This flange joins the neck of a small wind turbine to its pole, and is undone whenever the head comes down. Take the joint face as z = 0, on the pole's axis.

Below: the pole's flange has a flat face 97 mm across, with a spigot 53.5 mm across standing 2.5 mm above it, and four M12 threads, 14.5 mm deep, on a 78 mm circle. A cable passage of 36 mm has to stay open.

Above: a steel tube, 50.8 mm outside and 42.8 inside, is joined on for good, with its foot at z = 7. Inside the tube a wire ring, 42.5 mm outside and 2.5 thick, needs a ledge to rest on at that height.

Storm load: 748 N sideways at z = 186, so 139 N m at the joint. Rain and sun, -40 to 80 °C. Yearly need: 5,000.

Every seat here is round about one axis, so I turn the flange from S235 bar, which welds well to the tube, and then drill and counterbore it. It is zinc-plated after welding.

The disc is 112 mm across and 12.5 thick. Underneath, a recess 54 mm wide and 3 deep takes the spigot with 0.5 mm to spare both ways, so the flat faces meet first. On top, a socket of 51.4 mm, sunk 5.5 mm into the disc, locates the tube; its floor, round the 36 mm hole, is the ring's ledge. A 3 mm collar with a blend leads into the weld.

The moment puts at most 139 / 0.078 = 1.8 kN on one screw, little for an M12. The holes are 13.5 mm, with counterbores of 19.5 x 7 mm for low socket heads, which leaves 5.5 mm of steel under each head. A 20 mm screw then fills the whole 14.5 mm thread.

The model, in build123d:

```python
"""Base flange."""

from build123d import *

LEAD_IN = 0.5  # the blend's radius is this much less than the collar's height
BASE_FLANGE_D, BASE_FLANGE_T = 112, 12.5
FLANGE_HUB, FLANGE_LAND, FLANGE_EDGE = 3, 0.8, 0.8  # blend round the tube, its lip, which melts into the weld, and the edges' chamfer
SOCKET, SOCKET_PLAY, CABLE_HOLE_D = 5.5, 0.6, 36  # the tube ends in a socket of the flange
FLANGE_SCREWS = 4
FLANGE_PCD = 78
FLANGE_HOLE_D, FLANGE_BORE_D, FLANGE_BORE_DEPTH = 13.5, 19.5, 7  # takes a DIN 7984 M12 head flush
PILOT_D = 54
PILOT_DEPTH = 3
RECESS = ((CABLE_HOLE_D / 2, PILOT_DEPTH, -FLANGE_EDGE), (PILOT_D / 2, PILOT_DEPTH), (PILOT_D / 2, 0, -FLANGE_EDGE))
NECK_D = 50.8


def half_section(*corners):
    """A closed outline of (radius, height) corners on the XZ plane; a third number rounds its corner, or chamfers it if negative."""
    with BuildSketch(Plane.XZ) as section:
        with BuildLine():
            Polyline(*[corner[:2] for corner in corners], close=True)
        make_face()
        for r, z, size in (corner for corner in corners if len(corner) == 3):
            vertex = section.vertices().sort_by_distance((r, z))[0]
            if size > 0:
                fillet(vertex, size)
            else:
                chamfer(vertex, -size)
    return section.sketch


def flange_section(d, thickness, tube_d, pilot):
    """A weld-on flange with its joint face on z = 0: the corners of its pilot, a socket for the tube, and a blend round it."""
    socket, top = (tube_d + SOCKET_PLAY) / 2, thickness + FLANGE_HUB
    return half_section(
        *pilot, (d / 2, 0, -FLANGE_EDGE), (d / 2, thickness, -FLANGE_EDGE), (socket + FLANGE_LAND, thickness, FLANGE_HUB - LEAD_IN),
        (socket + FLANGE_LAND, top), (socket, top), (socket, thickness - SOCKET), (CABLE_HOLE_D / 2, thickness - SOCKET))


section = flange_section(BASE_FLANGE_D, BASE_FLANGE_T, NECK_D, RECESS)
with BuildPart() as flange:
    revolve(section, Axis.Z)
    with Locations((0, 0, BASE_FLANGE_T)):
        with PolarLocations(FLANGE_PCD / 2, FLANGE_SCREWS):
            CounterBoreHole(FLANGE_HOLE_D / 2, FLANGE_BORE_D / 2, FLANGE_BORE_DEPTH)

result = flange.part
```
